Design the piece that shuts a stator slot after winding and parts the two coils in it, which can differ by the full 220 V supply. On the slot's centre line, measured from the motor's axis, the bore is at 21.5 mm, the film-lined mouth is 2.5 mm wide and opens into the slot at about 23.2, and the lined floor is at 33.7. Just behind the mouth the nearest wire stands 2.37 mm from that line, and further out the coils leave a straight way 1.9 mm wide between them. The slot's film is 53 mm long. The piece goes in endwise and is varnished in place, at up to 120 °C. A year's motors take 600,000.

Since it slides in from the end, the piece can have one section all along, and a drawn profile cut to length suits that. PBT with 30% glass stays stiff at 120 °C and insulates.

The section has three steps. A foot 2.4 mm wide stands in the lined mouth and stops at 22 mm radius, half a millimetre short of the bore. At the mouth's full 2.5 mm it would have no play, and a profile a few hundredths over size would jam on its way in or drag the film along. The foot's width is held within 0.05, which leaves 0.05 to 0.15 mm of play. The wedge can then shift sideways by less than 0.08 mm, which the head's gap to the wire allows. A head 4.4 mm wide and 0.8 thick rests behind the mouth, so the wedge can't fall toward the rotor, and it still passes the nearest wire by 0.17 mm. From the head a fin 0.8 mm thick runs out to 33.4 mm, which leaves about 0.2 to the floor at its corners. It takes less than half of the 1.9 mm between the coils, so it slides in without scraping enamel. The length is 53 mm, as long as the film, so the coils are parted right to its ends.

The model, in FreeCAD:

```python
"""Slot wedge."""

import FreeCAD as App
import Part
from FreeCAD import Vector

SHEET, SHEETS = 0.5, 96  # the stack is gauged and welded under the press, to 48 within 0.1
STACK_L = SHEET * SHEETS
SLOT_MOUTH = 3
LINER_T = 0.25
LINER_OVER = 2.5
WEDGE_T, WEDGE_W = 0.8, 4.4
WEDGE_FOOT_R, WEDGE_HEAD_R, WEDGE_FIN_R = 22, 23.2, 33.4
WEDGE_PLAY = 0.1  # of the foot in the lined mouth; its width is held within 0.05
LINER_L = STACK_L + 2 * LINER_OVER


def wedge_outline():
    """A foot in the slot's mouth, a head behind the liner's lips, and a fin between the two coils."""
    foot, back = (SLOT_MOUTH - WEDGE_PLAY) / 2 - LINER_T, WEDGE_HEAD_R + WEDGE_T
    side = [(WEDGE_FOOT_R, foot), (WEDGE_HEAD_R, foot), (WEDGE_HEAD_R, WEDGE_W / 2), (back, WEDGE_W / 2), (back, WEDGE_T / 2), (WEDGE_FIN_R, WEDGE_T / 2)]
    return [*[(x, -y) for x, y in side], *side[::-1]]


points = [Vector(x, y, 0) for x, y in wedge_outline()]
profile = Part.Face(Part.makePolygon(points + points[:1]))
wedge = profile.extrude(Vector(0, 0, LINER_L))

result = wedge
Part.show(result)
```
